A sprung bolt locks the cargo pod of a drone to its rail. The crew pulls a knob, turns it a quarter and leaves the bolt parked open. Design the housing that guides bolt, spring and knob.

Heights are from the rail's top face:
- The rail has an M16 × 1 thread, 11 mm deep, above a 15 mm bore.
- Shut, the bolt's 12 mm collar has its top at −11 mm. The bolt must stop after 21 mm of travel.
- Its stem is 6 mm thick.
- The spring, 9.6 mm outside, stands on the collar and is 45 mm long when shut.
- The knob ends in a blade 8 mm thick, 18 mm wide and 21 mm long, its tip at +40 mm when shut.
- Shut, the knob must not turn. Parked, it rests 19 mm higher and must not shake round.
- Gloved hands, rain, dust. Forty a year.

Nearly everything here is round and on one axis, so the barrel is turned from 7075-T6 bar; two milling cuts do the rest.

The bore has three steps. The lowest, 12.2 mm, guides the collar and ends at +10 mm, which stops the bolt after exactly 21 mm. Next, 10.5 mm houses the spring up to +34 mm. Then 6.1 mm guides the stem.

Outside, an M16 thread with a run-out groove screws into the rail until the 20 mm body seats on its face.

A slot 8.5 mm wide, from +39 to +60 mm, holds the blade and keeps the knob from turning. The blade clears the top after 20 mm, within the travel. Turned a quarter, it drops into a crosswise notch 1 mm deep at +59 mm, where the spring holds it.

The model, in CadQuery:

```python
"""Latch barrel, upright on its axis; the rail's top face is at Z = 16."""

import cadquery as cq

LATCH_TRAVEL = 21
LATCH_TOWER = (-49, 16)
LATCH_SEAT = 1
LATCH_SPRING = 45
LATCH_REST, LATCH_NOTCH, LATCH_BLADE = 19, 1, 8  # pulled and turned a quarter, the knob's blade rests in a notch on the barrel


def make_turned(points, relief=None):
    """A round piece from its half section; relief: the groove in which a thread runs out."""
    piece = cq.Workplane("XZ").polyline(points).close().revolve(360, (0, 0, 0), (0, 1, 0))
    if relief:
        z0, z1, d = relief
        groove = (
            cq.Workplane("XZ")
            .polyline([(d / 2, z0), (d, z0), (d, z1), (d / 2, z1)])
            .close()
            .revolve(360, (0, 0, 0), (0, 1, 0))
        )
        piece = piece.cut(groove)
    return piece


LATCH_COLLAR = LATCH_SEAT + 4
BARREL_FOOT, BARREL_TOP = LATCH_TOWER[1] - 9, LATCH_COLLAR + LATCH_SPRING + 5
KNOB_Z = BARREL_TOP + 1
PRONG_TOP = KNOB_Z + LATCH_REST + LATCH_NOTCH
LATCH_SLOT = LATCH_BLADE + 0.5
BARREL_RELIEF = (LATCH_TOWER[1] - 2, LATCH_TOWER[1], 14.6)  # from, to, diameter
LATCH_BARREL = [(6.1, BARREL_FOOT), (7.3, BARREL_FOOT), (8, BARREL_FOOT + 0.7), (8, LATCH_TOWER[1]), (10, LATCH_TOWER[1]), (10, PRONG_TOP - 0.5), (9.5, PRONG_TOP), (3.05, PRONG_TOP), (3.05, BARREL_TOP - 5),
                (5.25, BARREL_TOP - 5), (5.25, LATCH_COLLAR + LATCH_TRAVEL), (6.1, LATCH_COLLAR + LATCH_TRAVEL)]

slot = cq.Workplane("XY", origin=(0, 0, BARREL_TOP)).rect(30, LATCH_SLOT).extrude(PRONG_TOP - BARREL_TOP)
notch = cq.Workplane("XY", origin=(0, 0, PRONG_TOP - LATCH_NOTCH)).rect(LATCH_SLOT, 30).extrude(LATCH_NOTCH)
barrel = make_turned(LATCH_BARREL, relief=BARREL_RELIEF).cut(slot).cut(notch)

result = barrel
```
